An electrical cabinet stands on the steel deck of a robot station. Its back and sides are one folded sheet; this part closes it below and holds it down.

- The folded sheet is 1.5 mm stainless 304, 500 mm wide and 290 mm deep outside, with 3 mm outer corner radii. It stands on this part and is welded to it all round.
- The deck is flat, 6 mm thick, and can be tapped M6 wherever needed.
- The fasteners are driven from inside, through the door in front.
- Fitted out, the cabinet weighs about 25 kg. A person may lean on its top edge, 500 mm up, with 200 N.
- Two earth studs will be welded on.
- IP54 inside. 300 a year, two per station.

The deck supports this sheet over its whole area, so the cabinet's weight doesn't bend it. Only a lean does, as the walls then lift it between the screws. I use the same 1.5 mm 304 as the walls, which makes an even weld, and laser-cut it flat to 500 x 290 mm with 3 mm corners, flush with the folded sheet.

Four 6.6 mm holes take M6 screws, 50 mm in from the sides and 40 mm from front and back. There a key has room beside the walls. A lean of 200 N at 500 mm tilts the cabinet with 100 N m. Across the 210 mm between the rows that is 476 N, or 238 N for each of two screws, before the cabinet's own weight helps.

The sheet has to pass that pull on to the walls. The cabinet tips over its lower edge, 250 mm from the far row, and its 245 N, 145 mm from that edge, take 36 of the 100 N m. The other 64 N m pull with 129 N at each of two screws. Over the 50 mm to the side wall that is 6.4 N m, and on a strip some 90 mm wide and 1.5 mm thick 191 MPa. 304 yields at 205 MPa or more, so the sheet holds, but it must not be made thinner.

There are no other openings, so only the screw holes can leak, and they lie shut between screw head and deck.

The model, in CadQuery:

```python
"""Cabinet floor. It lies on z = 0 with its front toward -y; the origin is the middle of cabinet and door together, 10 mm in front of the sheet's own middle."""

import cadquery as cq

SHEET = 1.5  # thickness and inner bend radius
CABINET_W = 500
CABINET_D = 310
DOOR_D = 18
DOOR_GAP = 2
CABINET_FRONT = DOOR_D + DOOR_GAP - CABINET_D / 2
CABINET_BOLTS = [(x, y) for x in (-200, 200) for y in (-95, 115)]


def clear(m):
    return {2: 2.4, 3: 3.4, 4: 4.5, 5: 5.5, 6: 6.6, 8: 9}[m]


depth = CABINET_D / 2 - CABINET_FRONT
plate = (
    cq.Workplane("XY")
    .center(0, CABINET_FRONT + depth / 2)
    .rect(CABINET_W, depth)
    .extrude(SHEET)
    .edges("|Z")
    .fillet(2 * SHEET)
    .faces(">Z")
    .workplane(origin=(0, 0, 0))
    .pushPoints(CABINET_BOLTS)
    .hole(clear(6))
)

result = plate
```
